The fin stands on the tail of a small box-wing drone and holds up the middle of its upper wing. I give height h and distance aft y in mm; the fin's mid-plane is zero.

It is bonded to the tail roof, h 199 at y 280 falling to 190 at y 410, and to two 8 mm carbon tubes that rise from the tail. They run from (h 112, y 305) to (327, 341) and from (108, 284) to (260, 309.5). The wing sits at h 369 on a section from y 331 to 448, 16.8 thick. Its tenon, 5 × 32 and 13 deep, centred at y 371, takes two M3 screws at h 362, y 363 and 379. The wing can pull up with 90 N.

The rudder's bay runs from (202, 374) to (364, 401) along the hinge. The rudder turns there on a 2 mm rod that goes on about 4 mm into the fin at each end, 25° each way, driven by a 30 × 10 × 32 servo inside. Two elevator leads, with three-pole plugs at the top, and the rudder lead pass through. The tail's roof has an oval opening for the elevator leads at y 310, 7 long and 11 across, and a 9 mm hole for the rudder lead at y 348. The wing has room for the two plugs at y 346, 2.35 either side of the mid-plane. 40 a year.

A hollow aerofoil with a few solid places does all of this, so I print it in PA12, standing on its foot. The skin is 0.85 mm.

Two ribs, 3 mm thick at heights 202 and 256, hold both tubes. Their four bonds have about 300 mm², so the wing's 90 N gives 0.3 MPa before the foot takes any. The foot is cut to the tail's roof with room for glue.

The top 16 mm are solid round the tenon pocket. Its screws enter from port through sunk holes, so the heads stand out less than 1 mm. Two plug sockets sit side by side ahead of the tenon, over an oval duct that runs between the tubes.

The servo lies in a solid bed under a flush lid recess on the port side. The rudder's hinge sits close under the starboard skin, which leaves depth for the linkage on the other side. One middle lug and both ends carry the rod in holes of 2.3 mm. A small duct lets powder out of the front cells.

The part in CadQuery (millimetres):

```python
"""Fin."""

import math
import cadquery as cq

BODY = [  # y, half width, top, belly, corner radius
    (-698, 22, 128, 122, 2.5), (-694, 33, 135, 116, 8), (-675, 49, 148, 101, 15), (-640, 66, 166, 82, 18),
    (-590, 80, 183, 69, 18), (-541, 86, 194, 64, 18), (-464, 86, 202, 62, 18), (-400, 86, 203, 62, 18),
    (-337, 86, 203, 62, 18), (-185, 86, 203, 62, 18), (0, 86, 203, 62, 18), (110, 86, 203, 68, 18),
    (150, 85, 202, 74, 18), (200, 83, 201, 83, 18), (280, 79, 199, 100, 18), (350, 71, 196, 118, 18),
    (410, 58, 190, 137, 17), (455, 40, 180, 154, 11), (468, 31, 175, 161, 6), (474, 25, 171, 165, 2.5)]
TAIL_Y = BODY[12][0]
END_Y = BODY[-1][0]
BOND = 0.1
SERVO_PLUG = (2.6, 8, 14)
SOCKET_WALL = 1
SOCKET_L = 14
SERVO_WAY = 9
SKIN, EDGE = 0.85, 1  # skin, and trailing edge
FIN = [(180, 255, 434.5, 25), (377, 334, 448.5, 16.5)]  # x, lead, trail, thick; lying, x is height
FIN_DOWN, FIN_TOP = cq.Location((0, 0, 0), (0, 1, 0), 90), 369  # from upright to lying
FIN_SPARS, FIN_SPAR_D, FIN_DUCT = (((112, 305), (327, 341)), ((108, 284), (260, 309.5))), 8, ((180, 306.5), (326, 333))
FIN_RIBS = [(202, 3), (256, 3), (364, 22)]
RUDDER_LEAD = (190, 347)
FIN_PLUG_Y = 346
TENON_SIZE, TENON_Y, TENON_SCREWS, TENON_SCREW_Z = (5, 32, 13), 371, (363, 379), 362
RUDDER_START, RUDDER_END = (202, 374), (364, 401)
RUDDER_SERVO, RUDDER_LEAN, RUDDER_LUGS = 100, 6, (75,)
HINGE_HOLE = 2.3
HINGE_DEPTH = 3.6
WEB_GAP = 3.9
LUG_W = 5
LUG_D = 4.4
ROD_L = 38
HORN_X = 1.5
HORN_T = 2.5
WING_SERVO = (30, 10, 32, 6)  # chordwise, thick, spanwise, axis from its front
LID_SCREWS = [(-36.5, -37), (8.5, -20)]


def block(x0, x1, y0, y1, z0, z1):
    return cq.Solid.makeBox(x1 - x0, y1 - y0, z1 - z0, cq.Vector(x0, y0, z0))


def rod(a, b, d, past=0):
    """A round bar from a to b, running past both."""
    a, b = cq.Vector(a), cq.Vector(b)
    way = (b - a).normalized()
    return cq.Solid.makeCylinder(d / 2, (b - a).Length + 2 * past, a - way * past, way)


def oval(a, b, d, wide, across_):
    """A slotted way from a to b, wide in the direction across_."""
    a, b = cq.Vector(a), cq.Vector(b)
    return cq.Workplane(cq.Plane(a, cq.Vector(across_), b - a)).slot2D(wide, d).extrude((b - a).Length).val()


def faired(rows, sizes, first=0, last=-1, pitch=14):
    """Rows at even steps from one row to another, on curves that never overshoot; sizes: the columns that are lengths."""
    steps = [max(abs(b[i] - a[i]) for i in sizes) for a, b in zip(rows, rows[1:])]
    rates = [[(v - u) / h for u, v in zip(a, b)] for a, b, h in zip(rows, rows[1:], steps)]
    slopes = [rates[0], *([2 * p * q / (p + q) if p * q > 0 else 0 for p, q in zip(a, b)] for a, b in zip(rates, rates[1:])), rates[-1]]
    start, end = sum(steps[:first]), sum(steps[:last % len(rows)])
    count, out = max(round((end - start) / pitch), 1), []
    for i in range(count + 1):
        s, k = start + (end - start) * i / count, 0
        while k < len(steps) - 1 and s > steps[k]:
            s, k = s - steps[k], k + 1
        t, h = s / steps[k], steps[k]
        out.append([(1 + 2 * t) * (1 - t) ** 2 * a + t * (1 - t) ** 2 * h * p + t * t * (3 - 2 * t) * b + t * t * (t - 1) * h * q
                    for a, b, p, q in zip(rows[k], rows[k + 1], slopes[k], slopes[k + 1])])
    return out


def body_section(y, half, top, belly, r):
    corners = [(half, top), (half, belly), (-half, belly), (-half, top)]
    outline = cq.Wire.makePolygon([cq.Vector(x, y, z) for x, z in corners], close=True)
    return outline.fillet2D(r, outline.Vertices())


def hull(y0, y1):
    """The body between two of its stations."""
    stations = [row[0] for row in BODY]
    rows = faired(BODY, range(4), stations.index(y0), stations.index(y1))
    return cq.Solid.makeLoft([body_section(*row) for row in rows])


def foil_height(thick, s, side):
    """Height over the chord at the fraction s of it: side 1 on top, -1 below."""
    naca = 5 * (0.2969 * math.sqrt(s) - 0.126 * s - 0.3516 * s ** 2 + 0.2843 * s ** 3 - 0.1036 * s ** 4)
    return side * (thick * naca + EDGE / 2 * s ** 2)


def station(x):
    """The section of the fin at x."""
    t = (x - FIN[0][0]) / (FIN[1][0] - FIN[0][0])
    return [a + (b - a) * t for a, b in zip(*FIN)]


def foil_section(x, hollow=False):
    """An aerofoil with a blunt tail, or the room inside its wall."""
    _, lead, trail, thick = station(x)
    reach = math.pi * 0.8
    share = lambda u: (1 - math.cos(u * reach)) / (1 - math.cos(reach))
    point = lambda u: cq.Vector(x, lead + share(u) * (trail - lead), foil_height(thick, share(u), math.copysign(1, u)))
    tail = 1
    while hollow and point(tail).z - point(-tail).z < 2 * SKIN + 1.6:
        tail -= 0.0005
    points = []
    for u in (tail * k / 14 for k in range(-14, 15)):
        p = point(u)
        if hollow:
            way = (point(u + 1e-4) - point(u - 1e-4)).normalized()
            p += cq.Vector(0, way.z, -way.y) * SKIN
        points.append(p)
    return cq.Wire.assembleEdges([cq.Edge.makeSpline(points, parameters=list(range(29))), cq.Edge.makeLine(points[-1], points[0])])


def on_fin(x, y):
    _, lead, trail, thick = station(x)
    return cq.Vector(x, y, foil_height(thick, (y - lead) / (trail - lead), 1))


def panel(x0, x1, hollow=False):
    return cq.Solid.makeLoft([foil_section(x, hollow) for x in (x0, x1)], True)


def socket_block(plug, grow=0, deeper=0):
    """The outside of a plug's socket, under its mouth."""
    x, y = (side / 2 + SOCKET_WALL + grow for side in plug[:2])
    return block(-x, x, -y, y, -SOCKET_L - deeper, 0)


def socket_seat(plug):
    """The pocket that a socket is bonded in, and the way for its leads."""
    return [socket_block(plug, BOND), socket_block(plug, -SOCKET_WALL, 3)]


def aft_of_hinge(ahead, x0, x1):
    """All that lies behind a line ahead of the hinge, from x0 to x1."""
    slope = (RUDDER_END[1] - RUDDER_START[1]) / (RUDDER_END[0] - RUDDER_START[0])
    y = lambda x: RUDDER_START[1] + slope * (x - RUDDER_START[0]) - ahead * math.hypot(1, slope)
    return (cq.Workplane("XY", origin=(0, 0, -50))
            .polyline([(x0, y(x0)), (x1, y(x1)), (x1, 600), (x0, 600)]).close().extrude(500).val())


def across(place, x0, x1, *outline):
    """A prism along x of a place, from (y, z) corners."""
    return cq.Workplane("YZ", origin=(x0, 0, 0)).polyline(outline).close().extrude(x1 - x0).val().moved(place)


# the hinge: x along it from its inner end, y aft, z toward the smooth side
hinge_start, hinge_end = (on_fin(*end) - cq.Vector(0, 0, HINGE_DEPTH) for end in (RUDDER_START, RUDDER_END))
along = hinge_end - hinge_start
hinge = cq.Location(cq.Plane(hinge_start, along, along.cross(cq.Vector(0, 0, 1).cross(along))))
# on the hinge at the servo's face; the servo's axis lies ROD_L ahead
link = hinge * cq.Location((RUDDER_SERVO, 0, 0), (1, 0, 0), RUDDER_LEAN)
chord, thick, long, axis = WING_SERVO
servo_outlet = (link * cq.Location((-long + 1, -23, 0))).toTuple()[0]

# what stays inside the skin: ribs, the rear web and the servo's bed
inside = cq.Workplane(aft_of_hinge(WEB_GAP + 1.2, 0, RUDDER_END[0] + 11))
for x, t in FIN_RIBS:
    inside = inside.union(block(x - t / 2, x + t / 2, -600, 600, -50, 450))
inside = inside.union(block(-42.5, 14.5, -47.5, -10.5, -25, 25).moved(link))
# the way of both elevator leads and their plugs, and the rudder's
ducts = [oval(*FIN_DUCT, 7, 11, (0, 0, 1)), rod(RUDDER_LEAD, servo_outlet, SERVO_WAY, 1), rod((190, 276, 0), (270, 297, 0), 5)]
for duct in ducts:
    inside = inside.cut(duct)
cells = cq.Workplane(panel(FIN[0][0], FIN_TOP, True)).cut(inside)
fin = cq.Workplane(panel(FIN[0][0], FIN_TOP)).cut(cells)

# the bay, lugs and rod hole of the rudder
fin = fin.cut(aft_of_hinge(WEB_GAP, RUDDER_START[0], RUDDER_END[0]))
for x in RUDDER_LUGS:
    fin = fin.union(rod((x - LUG_W / 2, 0, 0), (x + LUG_W / 2, 0, 0), LUG_D).moved(hinge))
    fin = fin.union(across(hinge, x - LUG_W / 2, x + LUG_W / 2, (-0.8, 1.7), (-4.5, 0), (-4.5, -3), (0, -1.9)))
# the hinge rod is pushed in from the top of the fin
rod_start, rod_end = (hinge_start + along * ((x - hinge_start.x) / along.x) for x in (FIN_TOP - 0.5, hinge_start.x - 4))
fin = fin.cut(rod(rod_start - (rod_end - rod_start).normalized() * 5, rod_end, HINGE_HOLE))

# the servo's pocket, with its lid
play = 0.25
lid = (cq.Workplane("XY", origin=(-14, -29, -thick / 2))
       .rect(53 + 2 * play, 33 + 2 * play).extrude(-15).edges("|Z").fillet(2 + play))
fin = fin.cut(lid.val().moved(link))
fin = fin.cut(block(-long - 0.15, 0.15, -ROD_L - axis - 0.15, -ROD_L - axis + chord + 0.15, -thick / 2 - 1, thick / 2).moved(link))
arm_swing = across(link, -0.1, HORN_X + HORN_T + 1, (-ROD_L - 4.6, 4.5), (-ROD_L + 4.6, 4.5), (-ROD_L + 4.6, -1),
                   (-ROD_L + 13, -19), (-ROD_L - 13, -19), (-ROD_L - 4.6, -1))
fin = fin.cut(arm_swing)
for x, y in LID_SCREWS:
    fin = fin.cut(rod((x, y, -6), (x, y, 1.5), 1.7).moved(link))

# the body, spars, sockets and tenon
fin = fin.cut(hull(TAIL_Y, END_Y).moved(FIN_DOWN * cq.Location((0, 0, BOND / 2))))
for spar in FIN_SPARS:
    fin = fin.cut(rod(*spar, FIN_SPAR_D + 2 * BOND, 0.5))
socket_x = SERVO_PLUG[0] / 2 + SOCKET_WALL + BOND / 2
for x in (socket_x, -socket_x):
    for seat in socket_seat(SERVO_PLUG):
        fin = fin.cut(seat.moved(FIN_DOWN * cq.Location((x, FIN_PLUG_Y, FIN_TOP))))
tenon_t, tenon_l, tenon_h = TENON_SIZE
fin = fin.cut(block(FIN_TOP - tenon_h - 0.4, FIN_TOP + 1, TENON_Y - tenon_l / 2 - 0.2, TENON_Y + tenon_l / 2 + 0.2, -tenon_t / 2, tenon_t / 2 + 0.3))
for y in TENON_SCREWS:  # from the port side
    fin = fin.cut(rod((TENON_SCREW_Z, y, -12), (TENON_SCREW_Z, y, -6), 6.2))
    fin = fin.cut(rod((TENON_SCREW_Z, y, -7), (TENON_SCREW_Z, y, 0), 3.4))

result = fin
```
